A camera turntable's head turns on this shaft, which carries 69 N, a 3.8 N m tipping moment and up to 1.6 N m of drive torque in dry rooms. Taking the underside of the lower bearing as zero, two 12 × 24 × 6 mm ball bearings sit at 0 to 6 and 12 to 18 mm, in a housing that ends at 18; below them come a 0.7 mm compressed wave washer, a gear hub 7.5 mm long, bored round for its top 1 mm, that must not slip, and a 12 mm circlip, with a gearhead's face at −17.5. Above, a 2 mm cap wall (bore 34.2 mm, underside at 22) must be clamped beneath a 1.2 mm steel bracket at 24, which has a 12.2 mm centre hole and three M3 screws on a radius of 14 mm; we need 20,000 a year.

Bending decides the section. At the upper bearing, a 12 mm shaft with a 7.5 mm bore has a section modulus of 144 mm³, so 3830 / 144 = 27 MPa. That is about a tenth of what 6061-T6 stands, so aluminium will do and saves weight.

I turn it from bar in one piece with its flange, since a pressed-on flange would be one more joint in the load path. The upper journal is 12.01 mm and sits tight in its bearing; the lower is 11.99 mm and slides, so the wave washer can preload the pair. A 15 mm collar touches only the upper inner ring and lifts the flange 1.5 mm clear of the housing.

The 38 mm flange carries the cap wall, and a 34 mm boss passes through it towards the bracket. With a boss 2 mm high, just the wall's thickness, the bracket lands on it without gripping the wall, and a wall moulded slightly thin is loose. So the boss is 1.9 mm high, its face at 23.9, and the bracket presses first on any wall thicker than that. A 12 mm spigot centres the bracket, and three M3 threads hold it. At the lower end, two milled flats 10 mm apart drive the gear and cross a standard circlip groove.

CAD program (build123d, mm):

```python
"""Spindle. Its lower end is at z = 0, 10.7 below the underside of the lower bearing; levels ending in _Z count from the turntable's underside."""

from math import cos, radians, sin, tan
from build123d import *

UP = (Align.CENTER, Align.CENTER, Align.MIN)
LEAD_IN = 0.4
DRUM_Z = 5
SEAT_H = 65
CAP_Z = 87
CAP_H = 6.5
SHEET = 1.2
BEARING_W = 6
BEARING_SPAN = 12
HOUSING_DROP = 0.5
SPINDLE_D, SPINDLE_SEAT_D, SPINDLE_AF, SPINDLE_TAIL = 11.99, 12.01, 10, 1.5  # the lower bearing slides, for its preload; the upper one sits tight
SPINDLE_BORE, SPINDLE_BORE_L, DRILL_POINT = 7.5, 32, 140  # blind, to lighten it
COLLAR_D, COLLAR_H = 15, 1.5
FLANGE_D, FLANGE_T, SPINDLE_BOSS_D, SPIGOT_D = 38, 2.5, 34, 12
WALL_GRIP = 0.1  # the boss is this much lower than the cap's wall, so that the bracket presses on the wall first
HEAD_SCREW_R = 14
HEAD_SCREWS = 3
HEAD_SCREW_D = 3
GROOVE_D, GROOVE_W, CIRCLIP_T, WAVE_H = 11.5, 1.1, 1, 0.7  # DIN 471 12 x 1
HUB_H = 7.5
HUB_NOSE = 1
DECK_Z = DRUM_Z + SEAT_H
LOWER_BEARING_Z = DECK_Z - HOUSING_DROP
UPPER_BEARING_Z = LOWER_BEARING_Z + BEARING_SPAN
HUB_Z = LOWER_BEARING_Z - WAVE_H - HUB_H
CIRCLIP_Z = HUB_Z - CIRCLIP_T
SPINDLE_Z = CIRCLIP_Z - SPINDLE_TAIL
BRACKET_Z = CAP_Z + CAP_H
GROOVE_H = SPINDLE_TAIL
FLAT_H = GROOVE_H + GROOVE_W + HUB_H - HUB_NOSE
SPINDLE_SEAT_H = UPPER_BEARING_Z - SPINDLE_Z
JOURNAL_H = SPINDLE_SEAT_H + BEARING_W
FLANGE_H = JOURNAL_H + COLLAR_H
FACE_H = BRACKET_Z - WALL_GRIP - SPINDLE_Z
SPINDLE_L = BRACKET_Z + SHEET - SPINDLE_Z


def turned(point, angle):
    a = radians(angle)
    return (point[0] * cos(a) - point[1] * sin(a), point[0] * sin(a) + point[1] * cos(a))


def ring_of(radius, count, start=0):
    return [turned((radius, 0), start + 360 * i / count) for i in range(count)]


HEAD_SCREW_PLACES = ring_of(HEAD_SCREW_R, HEAD_SCREWS, 180)


def rounded(corners):
    """A closed outline through corners (x, y) or (x, y, radius)."""
    with BuildSketch(mode=Mode.PRIVATE) as sketch:
        with BuildLine():
            Polyline([c[:2] for c in corners], close=True)
        make_face()
        for corner in corners:
            if len(corner) == 3:
                fillet(sketch.vertices().sort_by_distance((*corner[:2], 0))[0], corner[2])
    face = sketch.sketch.face()
    return face if face.normal_at().Z > 0 else -face


r, bore, c = SPINDLE_D / 2, SPINDLE_BORE / 2, LEAD_IN
with BuildPart() as spindle:
    with BuildSketch(Plane.XZ):
        add(rounded([(bore + c, 0), (r - c, 0), (r, c), (r, GROOVE_H), (GROOVE_D / 2, GROOVE_H), (GROOVE_D / 2, GROOVE_H + GROOVE_W), (r, GROOVE_H + GROOVE_W),
                     (r, SPINDLE_SEAT_H - 1), (SPINDLE_SEAT_D / 2, SPINDLE_SEAT_H), (SPINDLE_SEAT_D / 2, JOURNAL_H), (COLLAR_D / 2, JOURNAL_H), (COLLAR_D / 2, FLANGE_H), (FLANGE_D / 2 - c, FLANGE_H), (FLANGE_D / 2, FLANGE_H + c),
                     (FLANGE_D / 2, FLANGE_H + FLANGE_T), (SPINDLE_BOSS_D / 2, FLANGE_H + FLANGE_T), (SPINDLE_BOSS_D / 2, FACE_H - c),
                     (SPINDLE_BOSS_D / 2 - c, FACE_H), (SPIGOT_D / 2, FACE_H), (SPIGOT_D / 2, SPINDLE_L - c), (SPIGOT_D / 2 - c, SPINDLE_L),
                     (0, SPINDLE_L), (0, SPINDLE_BORE_L), (bore, SPINDLE_BORE_L - bore / tan(radians(DRILL_POINT / 2))), (bore, c)]))
    revolve(axis=Axis.Z)
    with Locations(*[(0, side * (SPINDLE_AF / 2 + 1)) for side in (1, -1)]):
        Box(SPINDLE_D, 2, FLAT_H, align=UP, mode=Mode.SUBTRACT)
    with Locations(*[(*p, FACE_H) for p in HEAD_SCREW_PLACES]):
        Hole(HEAD_SCREW_D / 2)

result = spindle.part
```
